The roof of a laser cabinet is also its control desk. Sizes in mm, measured from the cabinet's front and underside.

- It is welded between two side walls with inner faces 566 apart. Their upper edge is level, 1,062 high, from the rear at 1,124 to 170 from the front. There it slopes down to 992 at the front.
- Under the desk's front edge a lintel, 10 thick, is welded between the walls. It reaches 77 back from the front, and its top is at 989. The rear panel stands under the roof's rear edge, with its top at 1,059.
- The desk is the sloping part. It carries a key switch, a lamp, three push buttons and a stop button, all for standard 22 mm mounting. Collars are 29.5 across and the stop's head 40.
- The stop button must be easy to hit without touching its neighbour.
- People lean on the desk's edge.
- The inside must stay free of dust and drips.
- 120 a year.

Roof and desk in one sheet leave no seam at the bend where drips could enter. It is laser cut from 2 mm DC01 with the button holes in it, then bent once. The slope of 70 in 170 mm gives a bend of 22.4°, at an inside radius of 2 mm.

The sheet is 566 mm wide and lies between the walls, flush with their upper edges, so the welds run along the corners.

The front edge ends 1.3 mm above the lintel. Left open, the gap would let in drips and dust, and the edge would be too soft to lean on: as a strip 184 mm wide, fixed at both walls, it would sink 18 mm under 500 N, so it would strike the lintel. It is therefore welded to the lintel from the front before coating, 20 mm in every 100, with filler to bridge the gap, and the welds are ground smooth for the hands. The lintel, 77 x 10 mm and fixed in the same way, is 52 times as stiff and sinks 0.35 mm. The gap between the welds is filled with sealant after coating.

The 1 mm above the rear panel is closed by a strip of 2 mm closed-cell foam, stuck under the roof's rear edge after coating.

The six holes are 22.3 mm across and stand in a row at 50 mm pitch, halfway up the slope. Between the 40 mm stop head and a 24 mm button cap next to it, 18 mm stays free. The stop sits at the right-hand end, with a neighbour on one side only.

The front and rear edges are broken by 0.3 mm for the hands, and the piece is powder coated with the welded cabinet.

CAD program (CadQuery, mm):

```python
"""Cabinet top. z = 0 is the cabinet's underside; x = 0 and y = 0 lie in the middle of its width and length, with the front at y = -562."""

import math
import cadquery as cq

SHEET_BREAK = 0.3


def spaced(count, pitch, middle=0):
    return [middle + (k - (count - 1) / 2) * pitch for k in range(count)]


CAB_W = 570
CAB_L = 1124
CAB_H = 1062
BEVEL_L = 170
BEVEL_H = 70
SKIN = 2
INNER, FRONT = CAB_W / 2 - SKIN, -CAB_L / 2
BEVEL = math.degrees(math.atan2(BEVEL_H, BEVEL_L))
DESK = cq.Plane(
    origin=(0, FRONT + BEVEL_L / 2, CAB_H - BEVEL_H / 2),
    xDir=(1, 0, 0),
    normal=(0, -math.sin(math.radians(BEVEL)), math.cos(math.radians(BEVEL))),
)
BUTTONS, BUTTON_HOLE = spaced(6, 50, 50), 22.3  # IEC 60947-5-1, 22 mm

TOP_BEND = 2 * SKIN * math.tan(math.radians(BEVEL / 2))
DESK_L = math.hypot(BEVEL_L, BEVEL_H)

knee = (FRONT + BEVEL_L + TOP_BEND, CAB_H - 2 * SKIN)


def from_knee(radius, turn, down=0):
    """Point at a radius from the knee, turned from vertical, then moved down the slope."""
    a = math.radians(turn)
    return (
        knee[0] - radius * math.sin(a) - down * math.cos(a),
        knee[1] + radius * math.cos(a) - down * math.sin(a),
    )


top = (
    cq.Workplane("YZ")
    .moveTo(*from_knee(SKIN, 0))
    .lineTo(-FRONT, CAB_H - SKIN)
    .lineTo(-FRONT, CAB_H)
    .lineTo(*from_knee(2 * SKIN, 0))
    .threePointArc(from_knee(2 * SKIN, BEVEL / 2), from_knee(2 * SKIN, BEVEL))
    .lineTo(*from_knee(2 * SKIN, BEVEL, DESK_L - TOP_BEND))
    .lineTo(*from_knee(SKIN, BEVEL, DESK_L - TOP_BEND))
    .lineTo(*from_knee(SKIN, BEVEL))
    .threePointArc(from_knee(SKIN, BEVEL / 2), from_knee(SKIN, 0))
    .close()
    .extrude(INNER, both=True)
)
# the front edge is then welded to the lintel, 1.3 below it, and sealed
top = top.faces("<Y or >Y").edges("|X").chamfer(SHEET_BREAK)

holes = (
    cq.Workplane(DESK)
    .workplane(offset=-2 * SKIN)
    .pushPoints([(x, 0) for x in BUTTONS])
    .circle(BUTTON_HOLE / 2)
    .extrude(3 * SKIN)
)

result = top.cut(holes)
```
